- Fixed contact that takes 63 A from the lower cable clamp of a switch pole to a pair of moving blades.
- Datum: rotor axis, x forward, y up; z from one face of the pole.
- Blades: their points close to 1.5 mm apart about z 8.5, at 21.5 mm radius and 225 degrees, and arrive sideways. Each can be spread 0.2 mm. The rotor drum has a 17 mm radius.
- Clamp: space from x 5.3 to 7.3, 10 mm wide about z 11.75, no lower than y -53.7. An M8 screw presses rearward there at y -50.5; the cable lies behind.
- Insulating sleeves, 9.4 mm across, stand at x ±11.4, y -35.7; the current must pass between them.
- Room from z 2 to 21.5.
- Screw force at 4 Nm: 4,000 / (0.14 x 8) = 3.6 kN.
- About 3.5 A/mm²; 20,000 closings.
- 60,000 a year.

The blades meet this contact behind the rotor axis and the cable is clamped in front of it, with two sleeves in the way. A strip standing on edge slants down at 35 degrees between the sleeves and then bends into a vertical tail.

All of it is one piece of 1.9 mm copper. The tail is 9.5 mm wide, so it has 18 mm² and carries 3.5 A/mm². It fills the depth of the clamp's space but for 0.1 mm, and the screw bears on its flat front while the cable is squeezed against its back.

At the other end a 90 degree bend turns the strip into a knife 10 mm wide, square to the rotor axis. Both edges have 12 degree ramps on both faces. They start from an edge 0.7 mm thick, which enters the 1.5 mm gap, and lead up to the full 1.9 mm, which spreads each blade 0.2 mm. The knife's round end stops 1 mm short of the drum.

The quantity pays for a progressive die. The ramps are ground, and the part is silvered.

The model, in OpenSCAD:

```openscad
// Lower terminal.

$fn = 96;
eps = 0.01;

WALL = 2;
PITCH = 23.5;
POLE = PITCH - WALL;
COPPER = 1.9;
COPPER_BEND = 1.6;
KNIFE_Z = 8.5;
KNIFE_WIDTH = 10;
KNIFE_R = 23;
KNIFE_FLAT = 4.4;
LEAD_IN = 12;
LEAD_IN_END = 23.2;
TERMINAL_KNIFE = 135;
TAIL_X = 5.3;
TAIL_WIDTH = 9.5;
STRIP_R = 29.7;
STRIP_ANGLE = 125;
TUNNEL_TOP = 53.5;
CAGE_TOP = 56;

NECK_Z = KNIFE_Z + COPPER / 2 + COPPER_BEND;
WIDE_FROM = WALL + 0.1;
WIDE_TO = POLE - 0.1;

bend_r = COPPER_BEND + COPPER / 2;  // along the centre line

function polar(radius, angle) = radius * [cos(angle), sin(angle)];

function arc(centre, radius, from, to, steps = 24) =
    [for (i = [0 : steps]) centre + polar(radius, from + (to - from) * i / steps)];

function reversed(points) = [for (i = [len(points) - 1 : -1 : 0]) points[i]];

// The terminal is drawn with its slanting conductor along Y, at X = STRIP_R
tip = polar(KNIFE_R, TERMINAL_KNIFE - STRIP_ANGLE);

// The conductor's bend into the tail
middle = TAIL_X + COPPER / 2;
corner_y = (STRIP_R - middle * cos(STRIP_ANGLE)) / sin(STRIP_ANGLE);
turn = 180 - STRIP_ANGLE;
tangent = bend_r * tan(turn / 2);
bend_centre = [STRIP_R + bend_r,
               corner_y * cos(STRIP_ANGLE) - middle * sin(STRIP_ANGLE) + tangent];
tail_length = TUNNEL_TOP - corner_y - tangent;

// One side of the conductor's edge view, at that distance from its centre line
function strip_side(aside) = concat(
    [[STRIP_R + aside, tip[1] + KNIFE_WIDTH / 2]],
    arc(bend_centre, bend_r - aside, 180, 180 + turn),
    [bend_centre + polar(bend_r - aside, 180 + turn) + polar(tail_length, turn - 90)]);

module conductor() {
    difference() {
        translate([0, 0, WIDE_FROM])
            linear_extrude(WIDE_TO - WIDE_FROM)
                polygon(concat(strip_side(-COPPER / 2), reversed(strip_side(COPPER / 2))));

        // Reliefs beside the knife's bend and beside the rear sleeve, and the shoulders of the tail
        for (relief = [[NECK_Z, -1, -CAGE_TOP, 3],
                       [POLE - WALL, 1, 6.5, CAGE_TOP],
                       [(PITCH + TAIL_WIDTH) / 2, 1, 11.5, CAGE_TOP],
                       [(PITCH - TAIL_WIDTH) / 2, -1, 24.5, CAGE_TOP]]) {
            z = relief[0];
            side = relief[1];
            start = relief[2];
            stop = relief[3];
            translate([0, -stop, side > 0 ? z : z - POLE])
                cube([CAGE_TOP, stop - start, POLE]);
        }
    }
}

// A fixed contact's knife, and the bend up into its conductor
module knife() {
    start = STRIP_R - bend_r;
    run = KNIFE_WIDTH / 2 + 1 - KNIFE_FLAT / 2;

    difference() {
        union() {
            // the round end, which stops short of the bend
            translate([tip[0], tip[1], KNIFE_Z - COPPER / 2])
                linear_extrude(COPPER)
                    intersection() {
                        circle(d = KNIFE_WIDTH);
                        translate([-KNIFE_WIDTH, -KNIFE_WIDTH])
                            square([KNIFE_WIDTH + 1, 2 * KNIFE_WIDTH]);
                    }
            translate([0, tip[1], 0])
                rotate([90, 0, 0])
                    linear_extrude(KNIFE_WIDTH, center = true)
                        polygon(concat(
                            [[tip[0], KNIFE_Z - COPPER / 2]],
                            arc([start, NECK_Z], COPPER_BEND + COPPER, -90, 0),
                            [[STRIP_R + COPPER / 2, NECK_Z + eps],
                             [STRIP_R - COPPER / 2, NECK_Z + eps]],
                            arc([start, NECK_Z], COPPER_BEND, 0, -90),
                            [[tip[0], KNIFE_Z + COPPER / 2]]));
        }

        // ramps that spread the blades
        translate([0, 0, KNIFE_Z])
            rotate([0, 0, TERMINAL_KNIFE - STRIP_ANGLE])
                rotate([90, 0, 90])
                    linear_extrude(LEAD_IN_END)
                        for (x = [-1, 1], y = [-1, 1])
                            scale([x, y])
                                translate([KNIFE_FLAT / 2, COPPER / 2])
                                    polygon([[-1, tan(LEAD_IN)],
                                             [run, -run * tan(LEAD_IN)],
                                             [run, 1]]);
    }
}

mirror([0, 1, 0])
    rotate([0, 0, STRIP_ANGLE])
        union() {
            conductor();
            knife();
        }
```
